- Purpose: close the top of a small valve cartridge in a prosthetic knee's damper, guide the valve's stem out through it, and stop the valve at rest.
- Datum: the top face of the cartridge's bronze sleeve, 14 mm across.
- Sleeve: M12 x 0.5 thread, 4.4 mm deep; below 5.8 mm a smooth 10.5 mm bore. Seal: O-ring 9 x 1.
- The valve's 5.6 mm shank must come to rest 8.7 mm below the datum.
- Stem: 3.4 mm across, with its own O-ring 1.8 x 1 centred 3.5 mm below the datum at rest. It is pushed down 1.2 mm at each step. Its tip stands 6.5 mm above the datum and must always stay proud.
- Only low-pressure oil inside; sweat and dust outside.
- The finished cartridge is screwed into the cylinder by this part, with a spanner.
- The part itself may stand at most 5 mm above the datum.
- Needed: 800 a year.

The oil pressure is low, so weight and corrosion decide the material: 7075 aluminium, turned and hard anodised, because the stem's O-ring slides in it at every step.

The nose reaches 8.7 mm into the sleeve and is itself the stop for the valve's shank, so no further piece has to set the rest position. Its 10.44 mm land carries the O-ring 7.2 mm down, in the smooth part of the bore and clear of the thread.

A 3.5 mm hole runs right through. The stem's ring travels from 3.5 to 4.7 mm below the datum, well inside it. A chamfer at the lower mouth lets the ring in without cutting it.

Above the thread a 14 mm flange seats on the sleeve. On it stands a 10 mm hexagon that ends 3.5 mm above the datum. That leaves the stem 3 mm proud at rest and 1.8 mm when pushed. With the flange tight on the sleeve, a spanner on the hexagon drives the whole cartridge home.

The model, in build123d:

```python
"""Valve cap. z runs up along the cartridge; the datum, the sleeve's top face, lies at z = 40.5."""

import math
from build123d import *

FINE_GROOVE, LEAD_IN = (1.5, 1.4), 0.35  # for 1 mm cord: off the bore's diameter, and width
VALVE_THREAD = (12, 0.5, 5)
SLEEVE_ENDS = (2.4, 40.5)
SLEEVE_HEAD_D = 14
VALVE_TRAVEL = 1.2
DASHPOT_D = 10.5
DASHPOT_FLOOR = 25.7
DASHPOT_L = 4.5
STEM_D = 3.5
VALVE_CAP_HEX = (10, 41.3, 44)


def path(corners, closed=False):
    """Lines and tangent arcs through corners (a, b) or (a, b, radius)."""
    spots, runs = [Vector(c[0], c[1]) for c in corners], []
    for k, corner in enumerate(corners):
        here = spots[k]
        if len(corner) < 3 or not closed and k in (0, len(corners) - 1):
            runs.append((here, None, here))
            continue
        back, on = (spots[k - 1] - here).normalized(), (spots[(k + 1) % len(spots)] - here).normalized()
        half, r = math.acos(back.dot(on)) / 2, corner[2]
        runs.append((here + back * (r / math.tan(half)), here + (back + on).normalized() * (r / math.sin(half) - r), here + on * (r / math.tan(half))))
    edges = []
    for (start, mid, end), after in zip(runs, runs[1:] + (runs[:1] if closed else [None])):
        if mid is not None:
            edges.append(Edge.make_three_point_arc(start, mid, end))
        if after and (after[0] - end).length > 1e-6:
            edges.append(Edge.make_line(end, after[0]))
    return edges


def outline(corners):
    face = Face(Wire(path(corners, closed=True)))
    return face if face.normal_at().Z > 0 else -face


def turned(profile, plane=Plane.XY):
    """A half section (radius, height) revolved about the plane's normal."""
    with BuildPart() as part:
        with BuildSketch(Plane.XZ):
            add(outline(profile))
        revolve(axis=Axis.Z)
    return plane * part.part


def bore(at, along, *steps, chamfer=0):
    """A stepped hole from a point: (diameter, depth to which it runs), ..."""
    profile, top = [(0, 0)], 0
    for d, depth in steps:
        profile += [(d / 2 + chamfer, 0), (d / 2, chamfer)] if chamfer and not top else [(d / 2, top)]
        profile.append((d / 2, depth))
        top = depth
    return turned(profile + [(0, top)], Plane(at, z_dir=along))


def cut(*tools):
    for tool in tools:
        add(tool, mode=Mode.SUBTRACT)


def groove(d, root, z, width):
    """Four corners of a seal groove in a half section that runs upward."""
    return [(d / 2, z - width / 2), (root / 2, z - width / 2), (root / 2, z + width / 2), (d / 2, z + width / 2)]


def hexagon(flats):
    with BuildSketch() as sketch:
        RegularPolygon(flats / 2, 6, major_radius=False)
    return sketch.sketch.face()


UP = (0, 0, 1)


def sealing_land(bore_d, z0, seal, z1):
    """A land with the groove for a 1 mm cord."""
    d = bore_d - 0.06
    return [(d / 2, z0), *groove(d, bore_d - FINE_GROOVE[0], seal, FINE_GROOVE[1]), (d / 2, z1)]


def thread_blank(thread, face):
    """A thread that stops short of its hole's end, and its relief under the shoulder at the face."""
    d, pitch, tap = thread
    start, root = face - tap + 1.5 * pitch, d / 2 - 0.8 * pitch
    return [(root, start), (d / 2, start + 0.8 * pitch), (d / 2, face - 1.4), (root, face - 1), (root, face)]


CAP_THREAD_SIZE = (*VALVE_THREAD[:2], 4.4)
DASHPOT_Z = DASHPOT_FLOOR + VALVE_TRAVEL
VALVE_CAP_Z = DASHPOT_Z + DASHPOT_L + 0.4
CAP_THREAD, VALVE_CAP_SEAL = thread_blank(CAP_THREAD_SIZE, SLEEVE_ENDS[1]), VALVE_CAP_Z + 1.5
VALVE_CAP_PROFILE = [*sealing_land(DASHPOT_D, VALVE_CAP_Z, VALVE_CAP_SEAL, CAP_THREAD[0][1]), *CAP_THREAD, (SLEEVE_HEAD_D / 2, SLEEVE_ENDS[1]), (SLEEVE_HEAD_D / 2, VALVE_CAP_HEX[1])]

with BuildPart() as cap:  # its nose is the valve's stop; its hexagon screws the whole cartridge in
    add(turned([(0, VALVE_CAP_Z), *VALVE_CAP_PROFILE, (0, VALVE_CAP_HEX[1])]))
    with BuildSketch(Plane.XY.offset(VALVE_CAP_HEX[1])):
        add(hexagon(VALVE_CAP_HEX[0]))
    extrude(amount=VALVE_CAP_HEX[2] - VALVE_CAP_HEX[1])
    cut(bore((0, 0, VALVE_CAP_Z), UP, (STEM_D, VALVE_CAP_HEX[2] - VALVE_CAP_Z), chamfer=LEAD_IN))

result = cap.part
```
